The battery of a toy quadcopter slides into its belly from the tail, and a door has to keep it there. Datum: airframe centre at the body's joint; +y to the tail, z up.
- Bay mouth: at y 23.7, 28.2 mm wide about x 0, 11.2 mm high about z −17.8.
- Hinge: a 1.4 mm screw stands upright at (17.6, 25.7), between lugs at z −22.85 and −13.65.
- Catch: an upright ridge on the bay's outer left wall, from x −15 to −16.4 and y 8 to 10, starting at z −22.8.
- The pack ends at y 21.9. A 16 x 7 x 3 mm foam pad between pack and door keeps it quiet.
- Two 1.5 mm battery leads come out at x 9, z −15.2, with the door shut.
- Nothing may reach past y 28.5, where the battery's socket hangs.
- In a 10 g landing the 16.5 g pack pushes with 1.6 N.
- Buyers open it by finger, for every charge. 100,000 a year.

A door opened for every charge needs a latch that flexes without tiring, so door and latch are one ABS moulding.

The latch is an arm 2 mm thick that runs 16 mm forward along the bay's wall and hooks behind the ridge. To let go it bends about 1.2 mm. The strain at its root is 1.5 x 2 x 1.2 / 16² = 1.4 %, which ABS bears repeatedly. A flare at its end takes a fingernail.

The plate is 1.2 mm thick, and a rib 2.8 mm high along its outside stops it from bending in the arm's place. Its inner face lies at y 24, which leaves the foam 2.1 mm and squeezes it by 0.9 mm. A notch 4 mm wide in the upper edge lets the leads out.

The hub is 9.1 mm high between the lugs, with a 1.46 mm bore on the screw. The mould parts at half height, so hinge hole, latch and rib need no slide.

CAD program (FreeCAD, mm):

```python
"""Battery door."""

import math
import FreeCAD as App
import Part
from FreeCAD import Vector

DRAFT = 0.7
SCREW = 1.4
BAY_W = 30
BAY_Y = (-23.2, 23.7)
LEAD_NOTCH = (9, 4, 3.6)  # x, width and depth in the door's upper edge: the battery's leads leave here
DOOR_Y, DOOR_THICK, DOOR_HALF, DOOR_RIB = BAY_Y[1] + 0.3, 1.2, 5.5, (2.8, 1.6)  # the rib's height and thickness
HINGE = (17.6, DOOR_Y + 1.7)
HINGE_Z = (-22.9, -13.6)
HINGE_PLAY = 0.06
LATCH_Y, LATCH_RIDGE, LATCH_BARB, LATCH_THICK, LATCH_Z = (8, 10), 1.4, 1.2, 2, (-22.8, -13.8)
DOOR_HUB = 1.85


def tan(degrees):
    return math.tan(math.radians(degrees))


def outline(points, z, inset=0):
    """A closed polygon at height z, its counterclockwise points moved inward by inset."""
    corners = []
    for i, (px, py) in enumerate(points):
        before, after = points[i - 1], points[(i + 1) % len(points)]
        a = Vector(before[1] - py, px - before[0], 0).normalize()
        b = Vector(py - after[1], after[0] - px, 0).normalize()
        corners.append(Vector(px, py, z) + (a + b) * (inset / (1 + a.dot(b))))
    return Part.makePolygon(corners + corners[:1])


def slab(points, z, high):
    """A polygon extruded by high to both sides of z, narrowing with the draft."""
    inset = high * tan(DRAFT)
    return Part.makeLoft([outline(points, z - high, inset), outline(points, z), outline(points, z + high, inset)], True, True)


def pad(x, y, long, wide, z0, z1, draft=DRAFT):
    """A block that has its size at z0 and widens toward z1."""
    points = [(x - long / 2, y - wide / 2), (x + long / 2, y - wide / 2), (x + long / 2, y + wide / 2), (x - long / 2, y + wide / 2)]
    return Part.makeLoft([outline(points, z0), outline(points, z1, -abs(z1 - z0) * tan(draft))], True, True)


LATCH_X = -BAY_W / 2 - LATCH_RIDGE - 0.25  # the inner face of the latch's arm

x, y = HINGE
outer, back, tip = DOOR_Y + DOOR_THICK, LATCH_X - LATCH_THICK, LATCH_X + 0.2 + LATCH_BARB
middle, half = sum(HINGE_Z) / 2, (HINGE_Z[1] - HINGE_Z[0]) / 2 - 0.12
notch_x, notch_w, notch_deep = LEAD_NOTCH

plate = slab([(LATCH_X, DOOR_Y), (BAY_W / 2 - 0.9, DOOR_Y), (BAY_W / 2 - 0.9, outer), (LATCH_X, outer)], middle, DOOR_HALF)

hub = [Part.makeCone(DOOR_HUB, DOOR_HUB - half * tan(DRAFT), half, Vector(x, y, middle), Vector(0, 0, side)) for side in (1, -1)]
arm = slab([(13, DOOR_Y), (x, DOOR_Y + 0.3), (x, y + 1.6), (13, DOOR_Y + 2), (11.5, outer), (11.5, DOOR_Y + 0.5)], middle, half)

# the latch, with its barb and a flare for a fingernail
catch = LATCH_Y[0] - 0.07
latch = slab([
    (LATCH_X + 2, outer + 0.6),
    (back, outer + 0.6),
    (back, catch - 1.5),
    (back - 1.2, catch - 3.5),
    (back, catch - 4.3),
    (LATCH_X, catch - 2.9),
    (tip, catch - 0.4),
    (tip, catch),
    (LATCH_X, catch),
    (LATCH_X, DOOR_Y - 0.6),
    (LATCH_X + 0.6, DOOR_Y),
    (LATCH_X + 2, DOOR_Y),
], middle, (LATCH_Z[1] - LATCH_Z[0]) / 2)

# a rib keeps the plate from bending with the latch
rib = slab([
    (back + 0.3, outer - 0.5),
    (13, outer - 0.5),
    (13, outer + 0.5),
    (4, outer + DOOR_RIB[0]),
    (back + 1.5, outer + DOOR_RIB[0]),
    (back + 0.3, outer + 0.5),
], middle, DOOR_RIB[1] / 2)

door = plate.multiFuse(hub + [arm, latch, rib]).removeSplitter()
door = door.cut(pad(notch_x, outer, notch_w, 4, middle + DOOR_HALF - notch_deep, middle + DOOR_HALF, 3))
door = door.cut(Part.makeCylinder((SCREW + HINGE_PLAY) / 2, HINGE_Z[1] - HINGE_Z[0], Vector(x, y, HINGE_Z[0])))

result = door.removeSplitter()
Part.show(result)
```
